- A lever inside a hollow lifting link. Through it a parallel rod keeps the wrist of a medical arm upright.
- It sits on a 25 mm steel stub between two bush flanges 19.5 mm apart. Datum: the lower flange and the stub's axis.
- A 6 mm spring pin through the stub, 6.5 mm above the datum and square to the lever, must lock the two together.
- The rod is 6.35 mm thick and runs on a 6 mm dowel 28 mm from the axis. Its underside lies 12.9 mm above the datum; the dowel is 16 mm long and ends 20.2 mm above the datum. Near the dowel the rod is 8 mm wide, with an eye of 14 mm.
- The rod swings 45.5° either side of square to the lever.
- Rod force: 2.7 kN, push or pull.
- Room: a radius of 36 mm about the stub, less two screw bosses of 10 mm. Their centres lie 33 mm past the stub, on the side away from the rod's far end, and 15 mm either side of a line through the stub's axis parallel to the rod.
- Quantity: 20 a year.

The rod's swing decides the hub. At the ends its centre line passes 28 × cos 45.5° = 19.6 mm from the axis, and half its width leaves 15.6 mm. So the hub beside the rod is only 28.6 mm across, which clears it by 1.3 mm. There it is just a spacer, 1.8 mm thick, that fills the gap between the flanges with 0.1 mm at each end.

Below the rod there is room, so the lever is 12.7 mm thick and 36 mm wide round the stub, which gives the spring pin 5.5 mm of wall on each side. It tapers to a round tip 35 mm out, which passes the nearer screw boss by only 0.4 mm at one end of the swing, so the tip must not grow wider.

The dowel sits 8.6 mm deep and presses on its hole with 2,700 / (6 × 8.6) = 52 MPa on average, but far more at the edge beside the rod. The load reverses, and a worn hole would let the wrist nod. Hence 7075-T6, a press fit for the dowel, and milling with hub and dowel hole finished in one set-up.

CAD program (CadQuery, mm):

```python
"""Wrist crank. The stub's axis is the z axis, and the lower bush flange, the brief's datum, lies at z = -32.5."""

import cadquery as cq

SLIP = 0.02

PIVOT_D = 25
LINK_COVER = 12
PIVOT_BUSH = dict(bore=25, d=28, length=11.5, flange=35, lip=1)
LINK_BOSS_TOP = -33.5
CRANK_LOW = LINK_BOSS_TOP + PIVOT_BUSH["lip"] + 0.1
CRANK_HIGH = -LINK_COVER - PIVOT_BUSH["lip"] - 0.1
LEVEL_CRANK = 28
CRANK_STEP = -19.7
CRANK_PIN_Z = -26


def crank_hub(lever):
    """Fills the room between the flanges of the link's bushes."""
    hub = cq.Workplane("XY", origin=(0, 0, CRANK_LOW)).circle(28.6 / 2).extrude(CRANK_HIGH - CRANK_LOW)
    pin_hole = cq.Workplane("YZ", origin=(0, 0, CRANK_PIN_Z)).circle(6 / 2).extrude(20, both=True)
    return (
        lever.union(hub)
        .faces(">Z")
        .workplane(origin=(0, 0, 0))
        .hole(PIVOT_D)
        .pushPoints([(0, LEVEL_CRANK)])
        .hole(6 - SLIP)
        .cut(pin_hole)
    )


lever = (
    cq.Workplane("XY", origin=(0, 0, CRANK_LOW))
    .polyline([(18, -18), (18, 10), (6, LEVEL_CRANK + 7), (-6, LEVEL_CRANK + 7), (-18, 10), (-18, -18)])
    .close()
    .extrude(CRANK_STEP - CRANK_LOW)
)
lever = lever.edges("|Z").edges(">>Y[1]").fillet(18)
lever = lever.edges("|Z").edges("<Y").fillet(17)
lever = lever.edges("|Z").edges(">Y").fillet(6)

result = crank_hub(lever)
```
